A small classroom robot has a battery door that slides up out of its chest, and the finger that opens it needs something to push on; this piece is that grip, and also the star badge on the chest. It sits on the door's flat outer face, centred 34.7 mm below the door's top edge, between two rails whose lips stand 43.4 mm apart and 1.3 mm proud of that face. The door's catch lets go at 7.5 N upward, children handle it, so it may have no sharp points, and 400 are needed a year.

The push is small, so shape decides more than strength. A filament print in PLA, with its flat back on the bed, needs no support.

The five points are drawn on a 17 mm radius and blunted to 0.35 mm, which leaves the star 30.8 mm wide and about 6 mm clear of each lip. Its middle rises to 4.2 mm. That is 2.9 mm above the lips, so a finger finds it. A straight edge of 0.8 mm all round gives the fingertip a step to catch, and keeps the rim from printing to nothing.

From there the facets slope at about 33 degrees to the peak. Layers of 0.1 mm keep their steps fine, and narrow beads reach into the points.

The back is glued to the door. It has about 320 mm², so 7.5 N shears the glue by only 0.02 MPa.

The part in build123d (millimetres):

```python
"""Star. The origin is the middle of its back, 34.7 below the door's top edge; +y runs up the door, and +z out of its face."""

import math
from build123d import *

STAR_R = 17
STAR_INNER_R = 6.4
STAR_TIP_R = 0.35
STAR_BASE = 0.8
STAR_H = 4.2
UP = Vector(0, 0, 1)


def star_points(outer, inner, count):
    return [((inner if k % 2 else outer) * math.sin(k * math.pi / count), (inner if k % 2 else outer) * math.cos(k * math.pi / count)) for k in range(2 * count)]


corners = [Vector(x, y, STAR_BASE) for x, y in star_points(STAR_R, STAR_INNER_R, 5)]
facets = [Face(Wire.make_polygon([a, b, (0, 0, STAR_H)])) for a, b in zip(corners, corners[1:] + corners[:1])]
with BuildPart() as part:
    with BuildSketch():
        Polygon(*star_points(STAR_R, STAR_INNER_R, 5), align=None)
    extrude(amount=STAR_BASE)
    add(Solid(Shell([*facets, Face(Wire.make_polygon(corners))])).fix())
    with BuildSketch() as blunted:
        Polygon(*star_points(STAR_R, STAR_INNER_R, 5), align=None)
        fillet(blunted.vertices().sort_by_distance((0, 0, 0))[5:], STAR_TIP_R)
    extrude(amount=STAR_H, dir=UP, mode=Mode.INTERSECT)

result = part.part
```
